A palm-sized toy quadcopter of about 25 g stands and lands on four of these, indoors, on hard floors and furniture.

- Each sits under a motor pod, in a blind round hole 1.9 mm across and 2.2 mm deep. The hole's mouth widens to 2.2 mm over the first 0.3 mm.
- Round the mouth is a flat ring, 3.0 mm in outer diameter, facing down. It must stand 3.5 mm above the floor.
- A hard landing or a finger on the aircraft puts up to 3.4 N on a foot.
- It must soften the landing, leave no marks, stay in when the aircraft is handled, and be replaceable by hand.
- 400,000 a year.

Silicone is soft enough to cushion the landing and to hold itself in the hole, so no glue or screw is needed.

The plug is 2.2 mm across, and the 1.9 mm hole squeezes it by 14 %. Rubber keeps its volume, so a squeezed plug grows longer. For that reason it is only 1.7 mm long in a 2.2 mm hole: about 5.9 mm³ of rubber goes into 6.4 mm³ of space. Its tip tapers to 1.6 mm to start easily.

With a closed end, the hole gives its air no way out. The plug's taper closes the mouth with 4.7 mm³ of air behind it, and only 0.5 mm³ of room is left at the end. Air that can't slip past the rubber is squeezed almost tenfold and pushes the foot out with up to 2.5 N, so the foot may not seat or stay in. The pod's designer is therefore asked for a 0.5 mm vent through the middle of the hole's 0.8 mm end wall, into the room under the motor. The plug stops about 0.2 mm short of that wall, so the vent stays open until the foot is seated.

A shoulder 2.6 mm across bears on the flat ring outside the mouth. It sets the 3.5 mm height while the aircraft stands. It can't carry the 3.4 N alone: on its 1.5 mm² that is 2.3 MPa, about the modulus of soft silicone. In a hard landing it gives, until the plug has gone the last 0.2 mm and bears on the end of the hole too. The lower edge is rounded by 1 mm.

The foot is a plain round body, pressed in a mould that parts along its axis. The soft rubber needs no draft to come out.

The model, in build123d:

```python
"""Foot. A soft bumper. Its plug is pushed into the hole under the motor pod until its shoulder bears."""

from build123d import *

LEAD_IN = 0.3
CUP_TIP = (1.5, 3.5)  # the flat ring round the hole: its outer radius, and its height above the floor
FOOT_D = 2.6
FOOT_PLUG_D = 2.2
FOOT_PLUG_L = 1.7

r, plug, z = FOOT_D / 2, FOOT_PLUG_D / 2, CUP_TIP[1]
with BuildPart() as p:
    with BuildSketch(Plane.XZ) as s:
        Polygon((0, 0), (r - 0.1, 0), (r, z), (plug, z), (plug, z + FOOT_PLUG_L - 0.6), (plug - LEAD_IN, z + FOOT_PLUG_L), (0, z + FOOT_PLUG_L), align=None)
        fillet(s.vertices().group_by(Axis.Y)[0].sort_by(Axis.X)[-1], 1.0)
    revolve(axis=Axis.Z)

result = p.part
```
